A robot's head shell is open in front and on top, and one piece should close both. Datum: the neck's axis at the head's underside; x left, y back, z up, in mm.

The shell's front edge is at y -8, 50 wide and 34.4 high with 4 mm corners. Its roof, 2.4 thick, has a hatch 39 wide from that edge back to y 19. The inside of its rear wall is at y 16.6, with 3.3 holes at x ±17, z 9.5 for 2.9 x 9.5 tapping screws from behind; the wall is 2.4 thick.

The head turns on a disc 20 across between z 2.1 and 4.6, which sticks out of the shell's front. Trainees open the head to reach the neck's screws. It sees only its own weight and the odd fall. Order quantity is 20 a year.

Face and crown are one ABS print, so two screws close both openings. The crown is 43 mm wide, 2 mm over the hatch on each side, and runs back to y 22, 3 mm past its end.

Two short tongues slide into the hatch from the front with 0.3 mm of play a side and keep the piece central. Two pillars, 7 mm across, reach back to the shell's rear wall. Each screw passes 2.4 mm of wall and holds 7.1 mm in the pillar, and no screw shows in front.

The face stands 5 mm ahead of the shell. It is hollowed to a 1.6 mm skin, as is the crown's top. A round pocket clears the disc's rim by 0.3 mm.

It is filament-printed with the face on the bed, crown and pillars upright. That gives the visible front the bed's finish.

CAD program (OpenSCAD, mm):

```openscad
// Face plate. The blank face, with the crown that shuts the shell's hatch.

$fn = 96;

HORN_SEAT = 16.6;
DISC_D = 20;
DISC_T = 2.5;
GAP = 0.3;
LEAD_IN = 0.4;
PILOT = 2.4;
PILOT_DEEP = 9;
SEAT_AT = 12;
BOSS_D = 7;
HEAD_W = 50;
HEAD_H = 34.4;
HEAD_FACE = -13;
HEAD_SEAM = -8;
HEAD_NAPE = 19;
HEAD_R = 4;
FACE_EDGE = 2;
CROWN_W = 43;
CROWN_H = 4;
CROWN_R = 3;
NAPE_T = 2.4;
FACE_T = 1.6;
TONGUE_L = 5;
CROWN_END = 22;
HATCH_W = 39;
FACE_SCREW_X = 17;
FACE_SCREW_Z = 9.5;
inside = HEAD_NAPE - NAPE_T;
eps = 0.01;

function both(size) = [-size / 2, size / 2];

// A box between two values of each coordinate.
module block(xs, ys, zs) {
    translate([xs[0], ys[0], zs[0]])
        cube([xs[1] - xs[0], ys[1] - ys[0], zs[1] - zs[0]]);
}

// A round post from z = 0 up, with its top edge rounded.
module post(r, h, edge) {
    rotate_extrude()
        polygon(concat(
            [[0, 0], [r, 0]],
            [for (i = [0 : 24]) [r - edge + edge * cos(i * 3.75), h - edge + edge * sin(i * 3.75)]],
            [[0, h]]
        ));
}

// A plate with corners of radius r, and a rounded edge around its front.
module plate(w, ys, zs, r) {
    hull()
        for (x = [-w / 2 + r, w / 2 - r], z = [zs[0] + r, zs[1] - r])
            translate([x, ys[1], z])
                rotate([90, 0, 0])
                    post(r, ys[1] - ys[0], FACE_EDGE);
}

// A hole with a lead-in, from z = 0 down.
module bore(d, deep) {
    rotate_extrude()
        polygon([
            [0, -deep], [d / 2, -deep], [d / 2, -LEAD_IN],
            [d / 2 + LEAD_IN, 0], [d / 2 + LEAD_IN, eps], [0, eps]
        ]);
}

// The roof over the hatch; its front runs down into the face.
module crown() {
    difference() {
        plate(CROWN_W, [HEAD_FACE, CROWN_END],
              [HEAD_H - 2 * FACE_EDGE - CROWN_R, HEAD_H + CROWN_H], CROWN_R);
        block(both(CROWN_W + 2 * eps), [HEAD_SEAM, CROWN_END + eps], [0, HEAD_H]);
    }
}

module face() {
    difference() {
        union() {
            difference() {
                union() {
                    plate(HEAD_W, [HEAD_FACE, HEAD_SEAM], [0, HEAD_H], HEAD_R);
                    crown();
                    // locates it in the hatch
                    block(both(HATCH_W - 2 * GAP), [HEAD_SEAM - eps, HEAD_SEAM + TONGUE_L],
                          [HEAD_H - NAPE_T, HEAD_H + eps]);
                }
                // room for the rim of the neck's disc
                translate([0, 0, HORN_SEAT - DISC_T - SEAT_AT - GAP])
                    cylinder(r = DISC_D / 2 + GAP, h = DISC_T + 2 * GAP);
                // face and crown are hollow
                block(both(HEAD_W - 2 * NAPE_T), [HEAD_FACE + FACE_T, HEAD_SEAM + eps],
                      [NAPE_T, HEAD_H - NAPE_T]);
                block(both(HATCH_W - 2 * NAPE_T), [HEAD_FACE + FACE_T, CROWN_END - FACE_T],
                      [HEAD_H - NAPE_T - eps, HEAD_H + CROWN_H - FACE_T]);
            }
            // pillars for two screws from behind
            for (s = [-1, 1])
                translate([s * FACE_SCREW_X, inside, FACE_SCREW_Z])
                    rotate([90, 0, 0])
                        cylinder(d = BOSS_D, h = inside - HEAD_FACE - FACE_T + eps);
        }
        for (s = [-1, 1])
            translate([s * FACE_SCREW_X, inside, FACE_SCREW_Z])
                rotate([-90, 0, 0])
                    bore(PILOT, PILOT_DEEP);
    }
}

face();
```
